Holds the fixed bearing of a lead screw in a small router, in three places per machine (300 a year). Sizes count from the mounting face, on the screw's axis.

- Bearing: 8 × 22 × 11 mm, double row. It carries 622 N along the axis, both ways.
- A threaded ring, M36x1, 5.5 mm thick with a 19 mm bore, clamps the outer ring.
- Two flanges sit on a profile beam with a single 8 mm slot through the axis, which takes M6 nuts. Here a lock nut, 13 mm across flats, and the screw's end need 5 mm between mounting face and bearing.
- One sits on a plate with M6 threads 28 mm either side of the axis and a 19 mm hole. Here a rotating 17 mm collar passes through.
- On the beam, a 32 mm pulley starts 6.5 mm beyond the bearing.
- Dusty air, indoors.

One flange has to suit both the beam and the plate, so its two 6.6 mm holes lie in line, 28 mm either side of the axis. It is turned from 6061-T6, which gives seat, shoulder and thread on one axis, and then milled to an oval of 72 × 46 mm.

The shoulder is 5.5 mm deep with a 19 mm bore. That houses the lock nut on the beam and clears the 17 mm collar on the plate. It supports the bearing's outer ring on an annulus from 19 to 22 mm: 622 N / 97 mm² = 6.4 MPa. In the other direction the ring's thread takes the load.

The hub is 42 mm across, which leaves 3 mm of wall outside the thread. A relief of 36.4 mm, 2 mm wide, lets the threading tool run out before the bearing's seat. The ring ends flush with the hub at 22 mm, 1 mm short of the pulley.

The model, in CadQuery:

```python
"""Thrust flange."""

import math
import cadquery as cq

CLEAR = {3: 3.4, 4: 4.5, 5: 5.5, 6: 6.6, 8: 9.0}
LEAD_IN = 0.5
BEARING_D = 22
THRUST_W = 11
FLANGE_W, FLANGE_EAR_R, FLANGE_T = 46, 8, 6
HUB_D, SHOULDER_D, SHOULDER_T = 42, 19, 5.5
FLANGE_BOLTS = [(28, 0), (-28, 0)]
THRUST_TOP = SHOULDER_T + THRUST_W
RING_D = 36
RING_T = 5.5
RING_RELIEF = (36.4, 2)


def turned(points):
    """The half section through (radius, z) points, to be revolved about Z."""
    return cq.Workplane("XZ").polyline(points).close()


def oval():
    reach = FLANGE_BOLTS[0][0]
    lean = math.asin((FLANGE_W / 2 - FLANGE_EAR_R) / reach)
    (ex, ey), (mx, my) = [(x + r * math.sin(lean), r * math.cos(lean)) for x, r in ((reach, FLANGE_EAR_R), (0, FLANGE_W / 2))]
    return (
        cq.Workplane("XY")
        .moveTo(ex, ey)
        .lineTo(mx, my)
        .threePointArc((0, FLANGE_W / 2), (-mx, my))
        .lineTo(-ex, ey)
        .threePointArc((-reach - FLANGE_EAR_R, 0), (-ex, -ey))
        .lineTo(-mx, -my)
        .threePointArc((0, -FLANGE_W / 2), (mx, -my))
        .lineTo(ex, -ey)
        .threePointArc((reach + FLANGE_EAR_R, 0), (ex, ey))
        .close()
    )


top = THRUST_TOP

(relief_d, relief_w), mouth, height = RING_RELIEF, top - 1, top + RING_T

hub = cq.Workplane("XY").circle(HUB_D / 2).extrude(height).faces(">Z").edges().chamfer(LEAD_IN)

bore = turned([(0, 0), (SHOULDER_D / 2, 0), (SHOULDER_D / 2, SHOULDER_T), (BEARING_D / 2, SHOULDER_T),
               (BEARING_D / 2, mouth - LEAD_IN), (BEARING_D / 2 + LEAD_IN, mouth), (relief_d / 2, mouth),
               (relief_d / 2, mouth + relief_w), (RING_D / 2, mouth + relief_w), (RING_D / 2, height),
               (0, height)]).revolve(360, (0, 0, 0), (0, 1, 0))

result = (
    oval()
    .extrude(FLANGE_T)
    .faces(">Z")
    .workplane(origin=(0, 0, 0))
    .pushPoints(FLANGE_BOLTS)
    .hole(CLEAR[6])
    .union(hub)
    .cut(bore)
)
```
